Behind the right drive wheel's motor, a wheelchair's bodywork needs an end piece that keeps feet and trousers off the motor plate's edge and carries the front cover's line to a close. Use the drive axle for X (rearward), the machine's centreline for Y and the floor for Z.

The motor plate ends at X 55.5, Y 180 to 186, with M4 threads in that edge at Z 140 and 232, facing rearward. The front cover ends at X 55; its side is at Y 202 up to about Z 250 and slopes inward to Y 152 at Z 280.

The wheel's rim begins at Y 206. A carriage cover slides down on the inside, out to Y 131 and as low as Z 194. The deck's top is at Z 87, and the foot cups begin at X 144. Kicks, mop water and splashes are normal. 500 a year.

The room is a narrow slot between a turning rim at Y 206 and a moving cover at Y 131. I set the outer wall at about Y 202 and the inner one at 134, so there are some 4 mm of air at the rim and 3 mm at the moving cover.

Where it meets the front cover the section repeats that cover's side and sloping shoulder. From there it shrinks rearward to a blunt end near X 127, about 17 mm ahead of the foot cups. The lower edge starts about 12 mm above the deck and rises, so water runs out and a mop gets under.

That taper is also the draft for moulding. It is a 2.5 mm ABS shell, open at the front, which takes kicks better than a brittle plastic.

The only fixing is the motor plate's edge, deep inside. Two hollow bosses reach forward to it, with the M4 heads at their bottom, where a long driver gets at them from behind. No screw stands out near the user's legs.

The model, in build123d:

```python
"""Right skirt."""

import math
from functools import cache
from build123d import *

WALL = 2.5  # of all covers
CLEAR = {3: 3.4, 4: 4.5, 5: 5.5, 6: 6.6, 8: 9.0, 10: 11.0}
GEAR_Y = 180
PLATE_T = 6
SKIRT_X, SKIRT_SCREW_Z = 55.5, (140, 232)
SKIRT = [(44, 134, 202.6, 98, 248, 160, 280), (62, 134.6, 201.6, 100, 247, 159.5, 279), (84, 135.4, 200, 108, 243, 159, 277.5), (103, 136.2, 191, 126, 220, 157, 275),
         (112, 137.2, 183, 138, 208, 156, 258), (121, 138.6, 173, 150, 200, 155, 226), (127, 141, 166, 164, 192, 154, 204), (127.5, 147, 160, 173, 187, 153, 194)]


def facing(point, way):
    return Plane(Vector(point), z_dir=Vector(way)).location


def outline(corners):
    points, runs = [Vector(*c[:2]) for c in corners], []
    for k, (p, c) in enumerate(zip(points, corners)):
        a, b = (points[k - 1] - p).normalized(), (points[(k + 1) % len(points)] - p).normalized()
        half, r = math.radians(a.get_angle(b)) / 2, c[2] if len(c) > 2 else 0
        runs.append((p + a * (r / math.tan(half)), p + (a + b).normalized() * (r / math.sin(half) - r), p + b * (r / math.tan(half))) if r else (p,))
    edges = []
    for before, run in zip([runs[-1], *runs], runs):
        if (before[-1] - run[0]).length > 1e-6:
            edges.append(Edge.make_line(before[-1], run[0]))
        if len(run) > 1:
            edges.append(Edge.make_three_point_arc(*run))
    face = Face(Wire(edges))
    return face if face.normal_at().Z > 0 else -face


def lathed(corners):
    """A solid about Z from corners (radius, z)."""
    return Solid.revolve(Plane.XZ * outline(corners), 360, Axis.Z)


def cone(start, way, d0, d1, length):
    return Solid.make_cone(d0 / 2, d1 / 2, length, Plane(Vector(start), z_dir=Vector(way)))


def cut(*tools):
    if tools:
        add(list(tools), mode=Mode.SUBTRACT)


def spans(points):
    """The cubic arcs of the fair curve that the points draw."""
    return [((a + b * 4 + c) / 6, (b * 2 + c) / 3, (b + c * 2) / 3, (b + c * 4 + d) / 6) for a, b, c, d in zip(points, points[1:], points[2:], points[3:])]


def inset(rings, wall):
    """A cage moved inward by wall; its end rings stay flat."""
    def way(before, p, after):
        return sum((v.normalized() for v in (p - before, after - p) if v.length), Vector())

    last, count = len(rings) - 1, len(rings[0])
    normals = [[way(ring[i - 1], p, ring[(i + 1) % count]).cross(way(rings[max(k - 1, 0)][i], p, rings[min(k + 1, last)][i])).normalized() for i, p in enumerate(ring)] for k, ring in enumerate(rings)]
    middle = sum((p for ring in rings for p in ring), Vector()) / (len(rings) * count)
    inward = -math.copysign(1.04 * wall, sum(n.dot(p - middle) for ring, ways in zip(rings, normals) for p, n in zip(ring, ways)))
    moved = [[p + n * inward for p, n in zip(ring, ways)] for ring, ways in zip(rings, normals)]
    for k in (0, last):
        axis = sum((a.cross(b) for a, b in zip(rings[k], rings[k][1:] + rings[k][:1])), Vector()).normalized()
        level = sum(p.dot(axis) for p in moved[k]) / count
        moved[k] = [p + axis * (level - p.dot(axis)) for p in moved[k]]
    return moved


def skin(cage, wall=0.0):
    """The smooth solid that a cage of rings draws, with flat ends; with wall, the room inside it."""
    rings = [[Vector(p) for p in ring] for ring in cage]
    rings = [spans([ring[-1], *ring, *ring[:2]]) for ring in (inset(rings, wall) if wall else rings)]
    faces = [Face(Wire([Edge.make_bezier(*span) for span in ring])) for ring in (rings[0], rings[-1])]
    for strip in zip(*rings):
        columns = [spans([c[0] * 2 - c[1], *c, c[-1] * 2 - c[-2]]) for c in zip(*strip)]
        faces += [Face.make_bezier_surface([list(row) for row in patch]) for patch in zip(*columns)]
    return Solid(Shell(faces)).fix()


@cache
def skirt_body(wall=0.0):
    cage = []
    for x, inner, outer, bottom, shoulder, edge, top in SKIRT:
        r = min(9, (outer - inner) / 3, (shoulder - bottom) / 3)
        ring = [(inner, bottom + r), (inner, bottom), (inner + r, bottom), (outer - r, bottom), (outer, bottom), (outer, bottom + r), (outer, shoulder - r), (outer, shoulder),
                ((3 * outer + edge) / 4, (3 * shoulder + top) / 4 + r / 3), ((outer + 3 * edge) / 4, (shoulder + 3 * top) / 4 + r / 3), (edge, top), (inner + 0.8 * r, top), (inner, top), (inner, top - r)]
        cage.append([(x, y, z) for y, z in ring])
    return skin(cage, wall)


def screw_well(foot, way, length, d=4, wall=2.0):
    """A hollow boss that stands on foot and takes a screw's head: its outside, and the room for head and shank."""
    head = 2 * d + 0.6
    boss = cone(foot, way, head + 2 * wall, head + 2 * wall + length * 0.035, length)
    well = facing(foot, way) * lathed([(0, -1), (CLEAR[d] / 2, -1), (CLEAR[d] / 2, WALL), (head / 2, WALL), (head / 2 + (length + 20) * 0.0175, length + 20), (0, length + 20)])
    return boss, well


def skirt_features():
    bosses, wells = zip(*(screw_well((SKIRT_X, GEAR_Y + PLATE_T / 2, z), (1, 0, 0), 70) for z in SKIRT_SCREW_Z))
    return dict(body=skirt_body, beyond=Solid.make_box(60, 300, 400, Plane((SKIRT_X - 60, 0, 0))), bosses=list(bosses), wells=list(wells), notches=[])


def half_shell(body, beyond, bosses, wells, notches, pillars=()):
    """A moulded cover: its skin up to the parting, hollowed round its bosses, less wells from outside and notches from the rim."""
    with BuildPart() as room:
        add(body(WALL))
        cut(*bosses)
    with BuildPart() as shell:
        add(body())
        cut(beyond, *notches)
        cut(room.part)
        for pillar in pillars:  # they stand proud of the parting
            add(pillar)
        cut(*wells)
    return shell.part


@cache
def make_right_skirt():
    return half_shell(**skirt_features())


result = make_right_skirt()
```
